We need a bench stand that holds a centrifuge rotor while it is loaded, 500 a year. The loaded rotor weighs 8.5 kg, with its centre of mass no more than 110 mm above the underside of its foot, which is the datum. The foot is a flat ring from 20 to 33 mm radius. Inside that ring a marked disk sits 0.4 mm up and must not be touched. The central hole is 24 mm across, opens to 27 mm at its mouth, and has two pins whose ends are 24 mm above the datum. Six buckets hang at 63.5 mm radius; their ends, rounded to 14.7 mm, are 11 mm above the datum. Leave 25 mm free under them for a hand. The rotor lifts straight off. Nothing may topple at a 20 degree tilt. The stand is wiped with 70% ethanol.

The hand room sets the height. With the rotor's foot 39 mm above the bench, and a plate that falls from 27 mm at the neck to 18 mm at the edge, the buckets keep 29 mm. The base is 152 mm across, so stand and rotor topple together only at atan(76 / 149), about 27 degrees.

A post 23.8 mm across at its root centres the hole and stops the rotor from rocking off. It is 21 mm tall and ends 3 mm under the pins. The flat around it carries the foot between 20 and 24 mm radius, at 83 N / 553 mm² = 0.15 MPa, and stays off the disk.

That is light work for ABS, injection moulded. The shell is 3 to 3.5 mm thick and open below, and the post is cored too, so no thick lump is left to sink. Six ribs stiffen the plate, 1.4 mm at their free edge. Everything tapers along the axis, 2 degrees outside and 0.6 on post and ribs, so a plain two-part mould is enough.

CAD program (build123d, mm):

```python
"""Stand, from z = 0 on the bench. The brief's datum, the underside of the rotor's foot, is at z = STAND_H."""

from math import radians, tan
from build123d import *

STAND_R, STAND_EDGE_Z, STAND_EDGE_FILLET = 76, 18, 5
NECK_R, NECK_LOW, NECK_FILLET, NECK_EDGE, STAND_H = 28, 27, 8, 4, 39
POST_R, POST_H, POST_FILLET, POST_ROOT = 11.9, 21, 2, 1  # enters the drive hole and ends under its pins
WALL, DRAFT, SMALL_DRAFT = 3, 2, 0.6
RIBS, RIB_T, RIB_IN, RIB_LOW, RIB_FILLET = 6, 1.4, 15, 8, 0.75


def corner(sketch, r, z):
    return sketch.vertices().sort_by_distance((r, z))[0]


def stand_body(inset):
    """The stand's outside, or with an inset of one wall the room under it."""
    lean, top = tan(radians(DRAFT)), STAND_H + POST_H - inset
    edge = (STAND_R - inset - STAND_EDGE_Z * lean, STAND_EDGE_Z - inset)
    neck = (NECK_R - inset + (STAND_H - NECK_LOW) * lean, NECK_LOW - inset)
    seat, root = (NECK_R - inset, STAND_H - inset), (POST_R - inset, STAND_H - inset)
    tip = (POST_R - inset - POST_H * tan(radians(SMALL_DRAFT)), top)
    with BuildPart() as body:
        with BuildSketch(Plane.XZ) as section:
            Polygon((0, 0), (STAND_R - inset, 0), edge, neck, seat, root, tip, (0, top), align=None)
            for point, radius in ((edge, STAND_EDGE_FILLET - inset), (neck, NECK_FILLET + inset), (seat, NECK_EDGE - inset),
                                  (root, POST_ROOT + inset), (tip, POST_FILLET)):
                fillet(corner(section, *point), radius)
        revolve()
    return body.part


outside, inside = stand_body(0), stand_body(WALL)
with BuildPart() as room:
    add(inside)
    with BuildSketch(Plane.XY.offset(RIB_LOW)):
        with PolarLocations(RIB_IN + STAND_R / 2, RIBS, start_angle=180 / RIBS):
            SlotOverall(STAND_R, RIB_T)
    extrude(amount=STAND_H, taper=-SMALL_DRAFT, mode=Mode.SUBTRACT)
    ceiling = room.faces().filter_by(Plane.XY).sort_by_distance((0, 0, STAND_H - WALL))[0]
    fillet(ceiling.edges().filter_by(GeomType.LINE), RIB_FILLET)
with BuildPart() as stand:
    add(outside)
    add(room.part, mode=Mode.SUBTRACT)

result = stand.part
```
